A small brushed motor in a pet toy needs its pinion. Take the free end of the motor shaft as zero and measure toward the motor.

The shaft is 2 mm thick, with a straight knurl 2.06 mm across from 0.4 to 3.0 mm. The motor's bearing boss begins at 3.75 mm. The mating wheel is acetal with 46 teeth, module 0.5, pressure angle 20 degrees and a profile shift of -0.3. Its axis is 14.5 mm from the shaft's, and its teeth lie between 0.1 and 2.7 mm.

The motor stalls at 6.3 mN m and runs at up to 5,750 rpm loaded, both ways, with frequent reversals. The mesh is greased once and closed for life. We make 60,000 toys a year with one pinion each.

Centres of 14.5 mm at module 0.5 leave 58 - 46 = 12 teeth. So few would be undercut by the hob unless shifted by at least (17 - 12) / 17 = 0.29, so I use +0.3, which also matches the wheel. The tips come to 7.3 mm.

Free-cutting brass turns and hobs quickly and runs well against acetal. The blank is turned and reamed, then the teeth are hobbed on that bore.

The bore is 2.0 mm, so the knurl bites 0.03 mm a side and carries the reversals. There is 1.5 mm of brass between bore and tooth root to hold that press. A 0.3 mm lead-in on the motor's side starts it on the shaft.

At 3.0 mm wide the pinion covers the wheel's teeth at both ends and stays 0.75 mm off the motor's boss.

The part in CadQuery (millimetres):

```python
"""Pinion."""

from math import acos, cos, pi, radians, sin, tan
import cadquery as cq

MODULE = 0.5
PINION_TEETH = 12
SHIFT = 0.3
PRESSURE_ANGLE = 20
PINION_BACKLASH = 0.04
SHAFT_D = 2
PINION_W = 3.0
PINION_D = MODULE * (PINION_TEETH + 2 + 2 * SHIFT)


def involute_teeth(teeth, shift, backlash):
    """Outline of a spur gear with a tooth on +x."""
    pitch_r = MODULE * teeth / 2
    base_r, tip_r, root_r = pitch_r * cos(radians(PRESSURE_ANGLE)), pitch_r + MODULE * (1 + shift), pitch_r - MODULE * (1.25 - shift)
    half = (MODULE * (pi / 2 + 2 * shift * tan(radians(PRESSURE_ANGLE))) - backlash) / (2 * pitch_r)
    roll = lambda r: tan(acos(min(base_r / r, 1))) - acos(min(base_r / r, 1))
    start = max(base_r, root_r)
    flank = [(r, half + roll(pitch_r) - roll(r)) for r in (start + (tip_r - start) * t for t in (0, 0.15, 0.4, 0.7, 1))]
    foot = flank[0][1]
    outline = cq.Workplane("XY").moveTo(root_r * cos(foot), -root_r * sin(foot))
    for n in range(teeth):
        at = lambda r, a: (r * cos(a + 2 * pi * n / teeth), r * sin(a + 2 * pi * n / teeth))
        if root_r < base_r:
            outline = outline.lineTo(*at(base_r, -foot))
        outline = (
            outline.spline([at(r, -a) for r, a in flank[1:]], includeCurrent=True)
            .threePointArc(at(tip_r, 0), at(*flank[-1]))
            .spline([at(r, a) for r, a in reversed(flank[:-1])], includeCurrent=True)
        )
        if root_r < base_r:
            outline = outline.lineTo(*at(root_r, foot))
        outline = outline.threePointArc(at(root_r, pi / teeth), at(root_r, 2 * pi / teeth - foot))
    return outline.close()


# the turned blank, with a lead-in on the motor's side
bore, r = SHAFT_D / 2, PINION_D / 2 + 0.01
blank = (
    cq.Workplane("XZ")
    .polyline([(bore, 0), (r - 0.2, 0), (r, 0.2), (r, PINION_W - 0.2), (r - 0.2, PINION_W), (bore + 0.3, PINION_W), (bore, PINION_W - 0.3)])
    .close()
    .revolve(360, (0, 0, 0), (0, 1, 0))
)

pinion = involute_teeth(PINION_TEETH, SHIFT, PINION_BACKLASH).extrude(PINION_W).intersect(blank)

result = pinion
```
